Job: hold the servo that swings a robot's leg, and join it to the two cheeks of the leg's fork. Datum is the servo's upright output axis, x outward along the leg.

The servo's case measures up to 41 x 20.5 mm, with its middle at x 10. It hangs by its ears, whose 4.3 mm holes are at x 34 and x -14, 5 mm either side of the centre line. It must go in and out sideways with a pad already screwed underneath.

The cheeks are upright sheets, 18 mm high and 2.5 mm thick. One lies 14.5 mm to one side of the axis, the other 10.5 mm to the other side. Each is held by M3 x 10 screws at x 34 and x -20, at mid-height. Beyond x 40 the space belongs to the next joint.

The leg tilts the cradle with 0.96 N m, and the servo stalls at 0.64 N m. Six a year.

Sideways loading asks for a U, open towards the nearer cheek, which then closes it. It is milled from 8 mm ABS sheet. That thickness leaves 2.5 mm of plastic above and below an M3 thread cut into its edge.

The opening is 41.2 x 21 mm, so the largest case still enters. Its inner corners have 2 mm radii for the cutter, and 0.8 mm chamfers at the mouth guide the servo in. The back of the U is 4 mm thick. The block ends at x -24 and x 37.5, inside the space allowed.

Holes for the cheek screws run right through and are tapped 9 mm deep from both sides; the screws use 7.5 mm. One 3.4 mm bolt hole serves each ear, on opposite corners. At x 34 the bolt crosses the line of the cheek screws, but the screw's tip stops 0.3 mm short of the bolt's hole.

The part in CadQuery (millimetres):

```python
"""Cradle. Holds the swing servo under its ears, between the two cheeks (the strips).

Drawn lying on its side: the servo's upright axis is y, with y = 0 at the cheeks' mid-height; x is outward, and z runs across the leg towards the nearer cheek.
"""

import cadquery as cq

M3_CLEAR, M3_CORE = 3.4, 2.5
SERVO_L = 40
SERVO_AXIS = 10  # from the lead's end of the case
SERVO_MID = SERVO_L / 2 - SERVO_AXIS  # from the axis to the middle of the case
EAR_PITCH = (48, 10)
EAR_NEAR = EAR_PITCH[0] / 2 - SERVO_MID
EAR_FAR = EAR_PITCH[0] / 2 + SERVO_MID
EAR_SCREWS = [(EAR_FAR, EAR_PITCH[1] / 2), (-EAR_NEAR, -EAR_PITCH[1] / 2)]  # one in each ear, diagonally
SEAT_L, SEAT_W = 41.2, 21  # opening for a standard servo of any make, up to 41 x 20.5
SEAT_NEAR, SEAT_FAR = SERVO_MID - SEAT_L / 2, SERVO_MID + SEAT_L / 2
HORN_SIDE = -14.5  # inner face of the cheek farther from the axis
STRIP_SCREWS = (34, -20)
STRIP_THREAD = 9
CRADLE_T = 8
CRADLE_ENDS = (-24, 37.5)
CRADLE_OPEN = SEAT_W / 2
CRADLE_BOLTS = [(x, -y) for x, y in EAR_SCREWS]
CRADLE_CORNER = 2
CRADLE_LEAD_IN = 0.8

cradle = (
    cq.Workplane("XZ")
    .polyline([(CRADLE_ENDS[0], HORN_SIDE), (CRADLE_ENDS[1], HORN_SIDE), (CRADLE_ENDS[1], CRADLE_OPEN), (SEAT_FAR, CRADLE_OPEN),
               (SEAT_FAR, -CRADLE_OPEN), (SEAT_NEAR, -CRADLE_OPEN), (SEAT_NEAR, CRADLE_OPEN), (CRADLE_ENDS[0], CRADLE_OPEN)])
    .close()
    .extrude(CRADLE_T / 2, both=True)
    .edges("|Y").edges(">>Z[-2]").fillet(CRADLE_CORNER)
    .edges("|Y").edges(">Z").edges("not (<X or >X)").chamfer(CRADLE_LEAD_IN)
)

strip_points = [(x, 0) for x in STRIP_SCREWS]
cradle = cradle.cut(
    cq.Workplane("XY", origin=(0, 0, HORN_SIDE))
    .pushPoints(strip_points)
    .circle(M3_CORE / 2)
    .extrude(CRADLE_OPEN - HORN_SIDE)
)
for z in (HORN_SIDE, CRADLE_OPEN - STRIP_THREAD):  # M3 from both sides
    cradle = cradle.cut(
        cq.Workplane("XY", origin=(0, 0, z)).pushPoints(strip_points).circle(1.5).extrude(STRIP_THREAD)
    )

cradle = cradle.cut(
    cq.Workplane("XZ").pushPoints(CRADLE_BOLTS).circle(M3_CLEAR / 2).extrude(CRADLE_T, both=True)
)

result = cradle
```
